A short aluminium lever carries the front wheel of a robot's track and swings through about 60 degrees as the track tightens. I need the pin it swings on. From the lever's inner face, in mm: the lever is 18.5 thick with a 15 H7 bore, and the pin must be fast in it. On each side, 0.15 from the lever's face, begins a plain bush of 15 bore and 9 length. The inner bush sits in the hull's side plate, the outer one in a bar.

When the wheel hits a step, 1500 N acts 64 outboard of the lever's middle. The bushes then hold the lever straight with about 3.3 kN each, in opposite directions. Water and grit reach the pin, and the bushes get no grease. 200 a year.

The pin has to pass the lever's bore and still be tight in it, so it has two diameters. The journals are 14.96 mm, which slide through the 15 mm bore and turn in the bushes. The middle is 15.05 mm, a 0.05 mm press fit. A 1 mm cone at each end of the seat starts it straight, and either end can go in first.

Each journal is 9.15 mm long: the 0.15 gap and the full bush. The pin is 36.8 mm overall, and its ends lie flush with the bushes. In a knock, 3.3 kN acts about 5 mm outside the lever, which gives 17 N m and some 52 MPa of bending. The bush sees 3300 / (15 × 9) = 24 MPa.

That is modest, so corrosion decides the material. Stainless 303 turns well and needs no coating, which would wear off in dry bushes.

The part in CadQuery (millimetres):

```python
"""Crank pin."""

import cadquery as cq

PIVOT_PLAY = 0.04
CRANK_BUSH_L = 9
HUB_PLAY = 0.15
CRANK_PIN, CRANK_PRESS = 15, 0.05  # the pin is fast in the crank, and turns in the carrier and in the bar
CRANK_T = 18.5

CRANK_JOURNAL, CRANK_LEAD = HUB_PLAY + CRANK_BUSH_L, 1

journal, seat = CRANK_PIN - PIVOT_PLAY, CRANK_PIN + CRANK_PRESS
pin = (
    cq.Workplane("XZ")
    .polyline([
        (0, -CRANK_JOURNAL),
        (journal / 2, -CRANK_JOURNAL),
        (journal / 2, 0),
        (seat / 2, CRANK_LEAD),
        (seat / 2, CRANK_T - CRANK_LEAD),
        (journal / 2, CRANK_T),
        (journal / 2, CRANK_T + CRANK_JOURNAL),
        (0, CRANK_T + CRANK_JOURNAL),
    ])
    .close()
    .revolve(360, (0, 0), (0, 1))
    .faces("<Z or >Z")
    .edges()
    .chamfer(0.6)
)

result = pin
```
